- Shields a 12 V distribution board in a cargo drone from rain and oil mist, which come in at an engine opening.
- Datum: the deck, under the board's middle; x points toward the aircraft's middle, away from the engine.
- Board: 120 mm along x, 128 mm along y, 10 mm above the deck.
- Some 25 leads rise from it and leave toward +x, between y -58 and 60, up to 83 mm high.
- M4 threads in the deck at (0, ±76).
- The deck has a window under the board, x -55 to 43 and y ±28; the engine opening reaches below the deck too.
- The roof's underside is 111 mm above the deck; the roof comes off before the hood.
- It must come off without unplugging any lead.
- 20 a year.

Water and oil arrive from the engine's side, and the leads all leave on the other. So the hood is a box with a roof and three walls, open below and toward +x. It lifts off over the leads with everything still plugged in.

The hood alone doesn't shield the board from below: rain and oil mist can come up through the deck's window, 98 x 56 mm, right under the board. A floor in the hood can't stop them, as the hood has to lift off over the board. So the deck's designer is asked to shut that window with a 1 mm PET sheet, 110 x 68 mm, bonded to the deck all round with oil-proof sealant before the board goes on. It laps the window's edge by 6 mm, leaves 9 mm under the board and ends 2 mm short of the hood's end wall.

At 20 a year a printed PA12 shell needs no mould; it is dyed and sealed against oil. Walls and roof are 1.5 mm. The walls stand 3 mm off the board, and the roof reaches 4.5 mm past the board's open edge. The hood is 88 mm high, which leaves 86.5 mm inside for the highest lead and 23 mm to the aircraft's roof.

Two ears, 3 mm thick, take M4 screws outside the walls. The inside corners are rounded to 3 mm and the outside to 4.5 mm, which keeps the wall even.

CAD program (CadQuery, mm):

```python
"""Board hood. Keeps off the rain and oil mist that come in at the engine's arch. Origin on the deck, under the board's middle."""

import cadquery as cq

CLEAR = {3: 3.4, 4: 4.5, 5: 5.5, 6: 6.6, 8: 9}  # clearance holes
FLANGE_T = 3
BOARD_L = 120
BOARD_W = 128
HOOD_GAP, HOOD_H, HOOD_T, HOOD_SCREW_Y = 3, 88, 1.5, 76  # over the board, open below and toward the aircraft's middle


def both(points):
    """The points, and the same again half a turn round the centre."""
    return [*points, *[(-x, -y) for x, y in points]]


HOOD_SCREWS = both([(0, HOOD_SCREW_Y)])

length, width = BOARD_L + 2 * HOOD_GAP, BOARD_W + 2 * HOOD_GAP

flange = cq.Workplane("XY").slot2D(2 * HOOD_SCREW_Y + 14, 14, 90).extrude(FLANGE_T)

room = (
    cq.Workplane("XY", origin=(-length / 2, 0, -HOOD_H))
    .box(2 * length, width, 2 * HOOD_H - HOOD_T, centered=(False, True, False))
    .edges()
    .fillet(HOOD_GAP)
)

hood = (
    cq.Workplane("XY")
    .box(length + 2 * HOOD_T, width + 2 * HOOD_T, HOOD_H, centered=(True, True, False))
    .edges()
    .filter(lambda edge: edge.Center().z > 1 and edge.Center().x < length / 2)
    .fillet(HOOD_GAP + HOOD_T)
    .union(flange)
    .cut(room)
    .copyWorkplane(cq.Workplane("XY", origin=(0, 0, FLANGE_T)))
    .pushPoints(HOOD_SCREWS)
    .hole(CLEAR[4])
)

result = hood
```
